At the rear of a servo motor, one removable part must carry the shaft's floating bearing and the encoder, and close the 76 H7 opening through which the rotor went in. Taking the bracket's rear face as datum, the bearing, 40 x 12 mm, lies from 29.5 to 17.5 mm inside, with a wave washer 2.5 mm high behind it. The encoder seats 4 mm outside, on a 52 mm pilot 2.5 mm high, with M4 screws on a 65 mm circle at 45, 150, 225 and 315°. A 16 mm shaft end passes through the middle, two thermistor leads pass in a 6 mm grommet at 270° on the same circle, and M4 screws on an 89 mm circle at 0, 90, 180 and 255° fix it. The outer cap is to be keyed to its rim at 315°. Radial load is 500 N and the bearing may reach 115 °C; we make 20,000 motors a year.

The bearing lies deep inside the motor and the encoder outside it, so the part is a stepped cup, die-cast in A380. Spigot and bearing seat are turned in one chucking, which keeps the shaft true to the bracket.

The seat is 40.01 mm, a sliding fit, and runs 15.5 mm to a web that backs the wave washer. A loose ring can creep round under load, so a groove at the bearing's middle takes a 1.5 mm O-ring that grips it. A 22 mm bore clears the shaft end.

The flange is 98 mm across and 4 mm thick. Bosses behind it deepen the encoder's M4 threads to 10 mm. One hole in each screw pattern is offset, so holder and encoder each go on one way only, and a notch 2.5 mm wide in the rim takes the cap's key.

The part in CadQuery (millimetres):

```python
"""Bearing holder. Carries the floating bearing and the encoder, and closes the opening that the rotor goes in by."""

import math
import cadquery as cq

REAR_LENGTH = 43.5
STOCK = 0.5                                              # on faces that are machined after die casting
WALL = 5
CAST_R = 1.5                                             # inside corners of castings
LEAD_IN = 0.5
THREAD_MOUTH = 0.4                                       # chamfer of a tapped hole, over its size
CLEARANCE = {3: 3.4, 4: 4.5, 5: 5.5}
REAR_BEARING = (17, 40, 12, 24.4)                                      # 6203
REAR_BEARING_AT = 14
OPENING_D, SPIGOT_PLAY = 76, 0.02                                       # the rotor passes; spigots are H7/g6
BOSS_D = 9.5
HOLDER_D, HOLDER_T, HOLDER_PCD, HOLDER_SPIGOT_H = 98, 4, 89, 4.5
HOLDER_ANGLES = (0, 90, 180, 255)                                       # one screw is offset, so it fits one way
HOLDER_WEB_Z, HOLDER_NOSE_Z, HOLDER_BORE, HOLDER_BOSS_H = -15, -30.5, 22, 6
NOTCH_W, NOTCH_DEPTH, NOTCH_ANGLE = 2.5, 2.5, 315                       # in the holder's rim, for the cap's key
FLOAT_PLAY = 0.01
CREEP_GROOVE_W = 2
CREEP_GROOVE_DEPTH = 1.2
WIRE_HOLE_D = 6
WIRE_BOSS_D = 10.5
CREEP_Z = REAR_BEARING_AT + REAR_BEARING[2] / 2 - REAR_LENGTH
ENCODER_PCD = 65
ENCODER_ANGLES = (45, 150, 225, 315)                                   # one screw is offset, so it fits one way
ENCODER_PILOT_D = 52
ENCODER_PILOT_H = 2.5


def polar(radius, angle):
    return radius * math.cos(math.radians(angle)), radius * math.sin(math.radians(angle))


def turned(points):
    """Half a section, (r, z) or (r, z, radius), revolved about Z."""
    profile = cq.Sketch().polygon([p[:2] for p in (*points, points[0])])
    for p in points:
        if len(p) > 2:
            corner = cq.selectors.NearestToPointSelector((p[0], p[1], 0))
            profile = profile.reset().vertices(corner).fillet(p[2]).reset()
    return cq.Workplane("XZ").placeSketch(profile).revolve(360, (0, 0, 0), (0, 1, 0))


def spots(diameter, angles):
    return [polar(diameter / 2, angle) for angle in angles]


def core_pin(*steps):
    """A pin of the die through (diameter, z)."""
    return turned([(0, steps[0][1]), *((d / 2, z) for d, z in steps), (0, steps[-1][1])])


def holder_casting():
    """As die-cast: a stepped cup, parted at the flange's seating face."""
    seat_r, pilot_r, spigot_r, rear = REAR_BEARING[1] / 2 - STOCK, ENCODER_PILOT_D / 2 - STOCK, OPENING_D / 2 + STOCK, HOLDER_T + STOCK
    web_rear, nose = HOLDER_WEB_Z + HOLDER_T, HOLDER_NOSE_Z - STOCK
    cup = turned([(HOLDER_D / 2 + STOCK + 0.1, -STOCK), (HOLDER_D / 2 + STOCK - 0.2, rear), (pilot_r + 0.2, rear), (pilot_r - 0.5, web_rear, CAST_R),
                  (HOLDER_BORE / 2 + 0.3, web_rear), (HOLDER_BORE / 2, HOLDER_WEB_Z - STOCK), (seat_r - 0.4, HOLDER_WEB_Z - STOCK, 0.8), (seat_r + 0.2, nose),
                  (seat_r + WALL - 0.5, nose), (seat_r + WALL, HOLDER_WEB_Z, CAST_R), (pilot_r + 4, HOLDER_WEB_Z, CAST_R), (pilot_r + 4.6, 0, 1),
                  (spigot_r - 4.4, 0, 1), (spigot_r - 4, -HOLDER_SPIGOT_H), (spigot_r - 0.1, -HOLDER_SPIGOT_H), (spigot_r + 0.2, -STOCK, 0.8)])
    boss_plane = cq.Workplane("XY", origin=(0, 0, 1))
    encoder_bosses = (
        boss_plane.pushPoints(spots(ENCODER_PCD, ENCODER_ANGLES))
        .circle((BOSS_D - 0.5) / 2)
        .extrude(-HOLDER_BOSS_H - 1, taper=4, combine=False)
    )
    wire_boss = (
        cq.Workplane("XY", origin=(0, 0, 1))
        .pushPoints(spots(ENCODER_PCD, [270]))
        .circle(WIRE_BOSS_D / 2)
        .extrude(-HOLDER_SPIGOT_H - 1, taper=4)
    )
    wire_pin = core_pin((WIRE_HOLE_D - 0.6, rear), (WIRE_HOLE_D - 1.5, -HOLDER_SPIGOT_H)).translate((0, -ENCODER_PCD / 2, 0))
    for boss in encoder_bosses.vals():
        cup = cup.union(cq.Workplane(obj=boss))
    return cup.union(wire_boss).cut(wire_pin)


def holder_spigot_profile():
    r = (OPENING_D - SPIGOT_PLAY) / 2
    return [(r - LEAD_IN, -HOLDER_SPIGOT_H), (r, LEAD_IN - HOLDER_SPIGOT_H), (r, 0), (HOLDER_D / 2 + 2, 0)]


def holder_seat_profile():
    r = (REAR_BEARING[1] + FLOAT_PLAY) / 2
    return [(r + LEAD_IN, HOLDER_NOSE_Z), (r, HOLDER_NOSE_Z + LEAD_IN), (r, HOLDER_WEB_Z), (HOLDER_BORE / 2 - 1, HOLDER_WEB_Z)]


def holder_pilot_profile():
    r = ENCODER_PILOT_D / 2
    return [(r + LEAD_IN, HOLDER_T), (r, HOLDER_T - LEAD_IN), (r, HOLDER_T - ENCODER_PILOT_H - 1), (r - 2, HOLDER_T - ENCODER_PILOT_H - 3)]


def creep_groove():
    """Diameter, from z, to z."""
    return REAR_BEARING[1] + 2 * CREEP_GROOVE_DEPTH, CREEP_Z - CREEP_GROOVE_W / 2, CREEP_Z + CREEP_GROOVE_W / 2


holder = holder_casting().intersect(
    cq.Workplane("XY", origin=(0, 0, HOLDER_NOSE_Z)).circle(HOLDER_D).extrude(HOLDER_T - HOLDER_NOSE_Z)
)
spigot, seat, pilot = holder_spigot_profile(), holder_seat_profile(), holder_pilot_profile()
holder = holder.cut(turned([*spigot, (spigot[-1][0], -HOLDER_SPIGOT_H)]))
holder = holder.cut(turned([(HOLDER_D / 2, 0), (HOLDER_D, 0), (HOLDER_D, HOLDER_T), (HOLDER_D / 2 - LEAD_IN, HOLDER_T), (HOLDER_D / 2, HOLDER_T - LEAD_IN)]))
for bore in (seat, pilot):
    holder = holder.cut(turned([(0, bore[0][1]), *bore, (0, bore[-1][1])]))

groove_d, groove_from, groove_to = creep_groove()
holder = holder.cut(cq.Workplane("XY", origin=(0, 0, groove_from)).circle(groove_d / 2).extrude(groove_to - groove_from))

notch = (
    cq.Workplane("XY")
    .pushPoints(spots(HOLDER_D, [NOTCH_ANGLE]))
    .slot2D(2 * NOTCH_DEPTH, NOTCH_W, NOTCH_ANGLE)
    .extrude(HOLDER_T)
)
holder = holder.cut(notch)

result = (
    holder.copyWorkplane(cq.Workplane("XY", origin=(0, 0, HOLDER_T)))
    .pushPoints(spots(HOLDER_PCD, HOLDER_ANGLES))
    .hole(CLEARANCE[4], HOLDER_T + 1)
    .pushPoints(spots(ENCODER_PCD, ENCODER_ANGLES))
    .cskHole(4, 4 + THREAD_MOUTH, 90, HOLDER_T + HOLDER_BOSS_H + 1)
    .pushPoints(spots(ENCODER_PCD, [270]))
    .cskHole(WIRE_HOLE_D, WIRE_HOLE_D + 2 * LEAD_IN, 90, HOLDER_T + HOLDER_BOSS_H + 1)
)
```
